Two rails carry the insulated interior of an electrical cabinet; this is the right one. Put the datum on its top face, on the line of its screws, at mid-length; x points outward. It stands on seats at z = -17.5 mm, on 1/4-20 studs at x = 23, y = ±395 mm. Its top takes 10-32 screws at x = 0: seven at 57.15 mm pitch from y = -150.45 to 192.45, and others at y = -368, -216, -197, 239 and 259. A clinch nut with an 8.75 mm shank goes in at y = -390. Mouldings screwed across both rails hang inboard of x = -21; another needs a ledge at z = -16, outboard of x = 13. Two brackets hook 9 mm down over an outer edge at x = 11. Breakers are pushed on with 160 N, which may bend the rail 2 mm at mid-length. The rail earths what it carries. Yearly number: 4,000.

A Z section gives what the neighbours ask for: a top flange for the screws, a straight outer web for the brackets, and a foot that reaches out to the studs. It is punched and folded from 1.5 mm galvanised sheet, which stays bare for earthing.

The top runs from x = -19 to 11, clear of the mouldings on both sides. The section is 17.5 mm deep. With all 160 N at the middle of the 790 mm between studs, the moment is 31,600 N mm. That gives about 55 MPa beside a tapped hole and 1.4 mm of bending, within the limit. Both figures count on the mouldings, which tie the two rails together and keep the section from bending sideways; a Z section free to do so would sag nearly 5 mm.

The twelve screw holes are extruded downward and tapped, for 2.8 mm of thread, so the top stays flat under the mouldings. The stud slots are 8 mm wide and open at the rail's ends, so studs set a little too far apart still enter.

CAD program (build123d, mm):

```python
"""Right rail. A Z section; the origin is on its top face, on the line of its screws."""

from itertools import pairwise
from math import atan2, cos, degrees, dist, radians, sin, tan
from build123d import *

UP = (Align.CENTER, Align.CENTER, Align.MIN)
DOWN = (Align.CENTER, Align.CENTER, Align.MAX)
NO_10 = (4.83, 0.794)
COLLAR_H = 1.3  # extruded holes in sheet
JAM_NUT_H = 4
FLANGE_NUT_H = 6
CLINCH_SHANK = (8.75, 1.4)
BOX_T = 1.5
EMBOSS_H = 6  # 1/4 in, held to four thicknesses
FLOOR_Z = EMBOSS_H + BOX_T
STUD_X, STUD_Y = 128, 395
PITCH, ROWS, ROWS_Y = 19.05, 21, 21
SECTION_ROWS = 3
ROW_Y = [ROWS_Y + ((ROWS - 1) / 2 - k) * PITCH for k in range(ROWS)]
SECTION_Y = ROW_Y[1::SECTION_ROWS]
RAIL_T, RAIL_L = 1.5, 812
RAIL_IN, RAIL_WEB, RAIL_OUT, RAIL_SCREW_X = 86, 116, 140, 105  # from the middle of the box
RAIL_SLOT_W = 8
RAIL_FOOT_Z, RAIL_Z = FLOOR_Z + FLANGE_NUT_H + JAM_NUT_H, 35
END_BASE_SCREW_Y = 259
NEUTRAL_Y = -292
NEUTRAL_LUG_DY = 48
TRAY_SCREW_DY = 76
BOND_REACH = 50
BOND_Y = NEUTRAL_Y - NEUTRAL_LUG_DY - BOND_REACH
FIXING_AT = (85, 218)


def way(angle):
    return Vector(cos(radians(angle)), sin(radians(angle)))


def strip_section(plane, start, heading, steps, t):
    """Section of a bent strip, whose metal lies left of the path. Steps: (flat, bend to the left, inner radius)."""
    here = Vector(start)
    with BuildSketch(plane) as section:
        with BuildLine():
            Line(here, here + way(heading + 90) * t)
            for flat, bend, radius in steps:
                left, ahead = way(heading + 90), here + way(heading) * flat
                Line(here, ahead)
                Line(here + left * t, ahead + left * t)
                here = ahead
                if bend:
                    reach = radius + t if bend > 0 else -radius
                    centre = here + left * reach
                    for r in (reach, reach - t):
                        ThreePointArc(*[centre - way(heading + 90 + bend * k) * r for k in (0, 0.5, 1)])
                    heading += bend
                    here = centre - way(heading + 90) * reach
            Line(here, here + way(heading + 90) * t)
        make_face()
    return section.sketch


def folded(plane, corners, t):
    """Section of a sheet folded at these corners, to an inner radius of one thickness; its metal lies to their left."""
    legs = list(pairwise(corners))
    headings = [degrees(atan2(b[1] - a[1], b[0] - a[0])) for a, b in legs]
    bends = [(b - a + 180) % 360 - 180 for a, b in pairwise(headings)] + [0]
    setbacks = [0] + [(2 * t if bend > 0 else t) * tan(radians(abs(bend) / 2)) for bend in bends]
    steps = [(dist(*leg) - setbacks[k] - setbacks[k + 1], bends[k], t) for k, leg in enumerate(legs)]
    return strip_section(plane, corners[0], headings[0], steps, t)


def level(z, sign=1):
    return Plane((0, 0, z), x_dir=(1, 0, 0), z_dir=(0, 0, sign))


def span(size, middle=0):
    return middle - size / 2, middle + size / 2


def holes(places, d, deep):
    """Plain holes, down from these places."""
    with Locations(*places):
        Cylinder(d / 2, deep, align=DOWN, mode=Mode.SUBTRACT)


def collars(places, toward, t):
    """Extruded holes, tapped 10-32, which stand on the sheet at these places."""
    with Locations(*[Plane(place, z_dir=toward) for place in places]):
        Cylinder((NO_10[0] + t) / 2, COLLAR_H, align=UP)
        Cylinder(NO_10[0] / 2, 2 * (t + COLLAR_H), mode=Mode.SUBTRACT)


RAIL_HOLES_Y = [*SECTION_Y, *span(2 * FIXING_AT[1], ROWS_Y), *span(2 * TRAY_SCREW_DY, NEUTRAL_Y), END_BASE_SCREW_Y]

inner, web, outer, stud = (x - RAIL_SCREW_X for x in (RAIL_IN, RAIL_WEB, RAIL_OUT, STUD_X))
foot = RAIL_FOOT_Z + RAIL_T - RAIL_Z
with BuildPart() as rail:
    extrude(folded(Plane.XZ, [(outer, foot), (web, foot), (web, 0), (inner, 0)], RAIL_T), RAIL_L / 2, both=True)
    collars([(0, y, -RAIL_T) for y in RAIL_HOLES_Y], (0, 0, -1), RAIL_T)
    holes([(0, BOND_Y, 0)], CLINCH_SHANK[0], RAIL_T)
    with BuildSketch(level(foot)):
        with Locations((stud, 0)), GridLocations(0, RAIL_L, 1, 2):
            SlotCenterToCenter(RAIL_L - 2 * STUD_Y, RAIL_SLOT_W, rotation=90)
    extrude(amount=-RAIL_T, mode=Mode.SUBTRACT)

result = rail.part
```
